On each side of a robot's shoulder joint, a ring must pass the shaft nut's clamping force from the ball bearing to the link's hub. It turns with the shaft.

Measure from the middle of the joint, along the shaft. The hub ends at 34 mm, and a 0.5 mm shim, 25 x 35 mm, lies on it. The bearing's inner ring starts at 40 mm; it has a 25 mm bore and is 33.6 mm outside. The bearing's outer ring sits against a fixed shoulder with a 47 mm opening, through which our ring passes. The shaft is 25 mm in diameter. The ring must touch nothing that stands still. Some paint mist can reach it. Twelve a year.

The space between shim and bearing is 40 − 34 − 0.5 = 5.5 mm, and that is the ring's length. The shim takes up tolerances, so the ring can be made to one size.

It may press only on the bearing's inner ring. An outside diameter of 32 mm stays inside that ring's 33.6 mm and leaves 7.5 mm all round to the fixed shoulder. The bore is 25.1 mm, so it slides on the shaft by hand without wandering far off centre.

The load is plain compression on a face about 3 mm wide, so free-cutting steel is strong enough, and it turns cleanly from bar with both faces parallel. Edges are broken by only 0.3 mm, to keep as much of the narrow face as possible.

CAD program (CadQuery, mm):

```python
"""Shoulder spacer. z runs outward along the shaft; z = 0 is the face on the shim, 34.5 mm from the middle of the joint."""

import cadquery as cq

CHEEK_IN, CHEEK_T = 36, 22


class Pivot:
    """A shaft in two sealed ball bearings, with a head at the potentiometer's end and a nut at the other."""

    def __init__(self, d, width, face):
        self.d = d
        self.width = width
        self.face = face  # from the middle to the face that carries the cap

    @property
    def seat(self):
        return self.width + CAP_SPIGOT


CAP_SPIGOT = 3
SHOULDER = Pivot(d=25, width=15, face=CHEEK_IN + CHEEK_T)
HUB_GAP, SHIM = 2, 0.5  # shims are picked to leave the bearings without end load


def pivot_gap(pivot, inner):
    return pivot.face - pivot.seat - inner + HUB_GAP - SHIM


outside = 32
bore = SHOULDER.d
length = pivot_gap(SHOULDER, CHEEK_IN)

ring = (
    cq.Workplane("XY")
    .circle(outside / 2)
    .circle((bore + 0.1) / 2)
    .extrude(length)
    .edges("%CIRCLE")
    .chamfer(0.3)
)

result = ring
```
